- Tells the controller of an indexing table that its plate is locked, by passing a proximity switch once in each turn of the camshaft.
- The plate is locked during 60° of each turn, and the signal must lie within that. The shaft runs at 50 rpm.
- Switch: M12, flush, range 2 mm on steel. It looks at the shaft's axis from 26 mm away, 9 mm beyond the shaft's end face.
- Shaft end: 50 mm across, flat, with a centre hole 8.5 mm wide.
- Room: a pocket 70 mm in diameter and 19 mm deep from the shaft's end; a retaining ring near that end leaves a radius of 28 mm.
- After service it must go back in the same angular position.
- Dry; no load but its own. 400 a year.

The switch needs steel within 2 mm during the lock and clearly none outside it. A lobe of 25 mm radius passes at 1 mm. The rest of the outline drops to 17 mm, 9 mm from the switch and far out of range.

The lobe spans 44°. If the switch responds with half its face covered, 8° remain at each end of the 60° before the plate moves; that has to be tested. At its tip it is 19 mm long, more than the 12 mm face of the switch. A width of 17 mm covers that face along the axis and stays inside the 19 mm pocket.

Two M5 screws, 9 mm either side of the centre, miss the shaft's centre hole, and their heads are sunk 9 mm. The two screws alone would let it go on half a turn wrong, so a 4 mm dowel sits 12 mm out on the lobe's side.

C45 is magnetic, which suits the switch. The outline is milled from bar with its holes and then tumbled.

The part in build123d (millimetres):

```python
"""Position cam."""

import math
from build123d import *

CLEARANCE = {5: 5.5, 6: 6.6, 8: 9}
COUNTERBORE = {5: 10, 8: 14}
DOWEL_GRIP = 0.02
LOBE_R, LOBE_BASE_R, LOBE_ROOT_R, LOBE_ANGLE, LOBE_W = 25, 17, 3.5, 44, 17
LOBE_SCREWS = [(0, -9), (0, 9)]
LOBE_SCREW_SINK = 9
LOBE_DOWEL = (4, 12)
LOBE_DOWEL_AT = (12, 0)


def polar(r, angle):
    return r * math.cos(math.radians(angle)), r * math.sin(math.radians(angle))


with BuildPart() as cam:
    with BuildSketch() as outline:
        Circle(LOBE_R)
        Polygon((0, 0), polar(2 * LOBE_R, -LOBE_ANGLE / 2), polar(2 * LOBE_R, LOBE_ANGLE / 2), align=None, mode=Mode.INTERSECT)
        Circle(LOBE_BASE_R)
        fillet(outline.vertices().filter_by(lambda v: 0 < v.X < LOBE_BASE_R), LOBE_ROOT_R)
    extrude(amount=LOBE_W)
    with Locations([(*at, LOBE_W) for at in LOBE_SCREWS]):
        CounterBoreHole(CLEARANCE[5] / 2, COUNTERBORE[5] / 2, LOBE_SCREW_SINK)
    with Locations(LOBE_DOWEL_AT):
        Hole((LOBE_DOWEL[0] - DOWEL_GRIP) / 2)

result = cam.part
```
